- Sweeps dirt off a vinyl pool floor toward a suction inlet.
- Datum: the ceiling of a pocket in the cleaner's underside, 94 mm long and 21 mm wide. The floor is 18.5 mm below it.
- A clamping bar lies 2.5 mm under the ceiling, from 1 to 12 mm off the pocket's inner long edge. Its two keys, 12 × 4 mm, point up at 22 mm each side of the middle and 6.5 mm from that edge.
- The bar's end hooks leave 86 mm between them.
- The body rocks, and brings the floor up to 7 mm nearer to the sweeping edge.
- The liner must not be scratched; water must pass through to the inlet.
- Chlorinated water and sand.
- 200,000 a year.

Sweeping a liner that comes 7 mm closer asks for something that bends easily, so I use soft TPE, injection moulded in one piece.

A flat pad 2.5 mm thick fills the gap between ceiling and bar. Two windows of 12.2 × 4.2 mm fit over the keys, which take the sweeping force. The piece is 83 mm wide and clears the hooks by 1.5 mm at each side.

From the pad the sweeping edge slopes outward at about 45° and just reaches the floor. A sloping finger folds when the body rocks; an upright one would prop it up. The fingers thin from about 2.5 mm at the root to 1.6 mm at the tip, so the bend spreads along them.

There are six fingers, each 9 mm wide, with gaps of 5.8 mm for water and debris. Their lower corners are rounded to 1.5 mm to spare the liner.

CAD program (CadQuery, mm):

```python
"""Brush, the right way up. z = 0 is the pool floor, and the pocket's ceiling lies at z = 18.5; the pocket's inner long edge is at y = 16, its middle at x = 0."""

import cadquery as cq

TRAY_X = 86
BRUSH_Y, BRUSH_SEAT_Z, BRUSH_TIP_Y, BRUSH_T = (16, 37), 18.5, 48, 2.5
FINGERS, FINGER_W, FINGER_PITCH, FINGER_R = 6, 9, 14.8, 1.5
HOLDER_Y = 22.5
BRUSH_PEG_X = 22

BRUSH_UNDER = BRUSH_SEAT_Z - BRUSH_T
BRUSH_SIDE = [(BRUSH_Y[0] + 1, BRUSH_UNDER), (BRUSH_Y[1] - 7.5, BRUSH_UNDER), (BRUSH_TIP_Y - 2.2, 0), (BRUSH_TIP_Y, 0), (BRUSH_Y[1] - 6.3, BRUSH_SEAT_Z), (BRUSH_Y[0] + 1, BRUSH_SEAT_Z)]  # y, z

half = ((FINGERS - 1) * FINGER_PITCH + FINGER_W) / 2
gaps = (
    cq.Workplane("XZ")
    .rarray(FINGER_PITCH, 1, FINGERS - 1, 1)
    .rect(FINGER_PITCH - FINGER_W, 2 * (BRUSH_UNDER - 2))
    .extrude(-60)
    .edges("|Y")
    .fillet(FINGER_R)
)
comb = (
    cq.Workplane("XZ")
    .rect(2 * half, BRUSH_SEAT_Z + 1, centered=(True, False))
    .extrude(-60)
    .cut(gaps)
    .edges("|Y and <Z")
    .fillet(FINGER_R)
)
pegs = (
    cq.Workplane("XY")
    .pushPoints([(side * BRUSH_PEG_X, HOLDER_Y) for side in (-1, 1)])
    .box(12.2, 4.2, 10)
    .translate((0, 0, BRUSH_UNDER))
)
brush = (
    cq.Workplane("YZ")
    .polyline(BRUSH_SIDE)
    .close()
    .extrude(TRAY_X, both=True)
    .intersect(comb)
    .cut(pegs)
)

result = brush
```
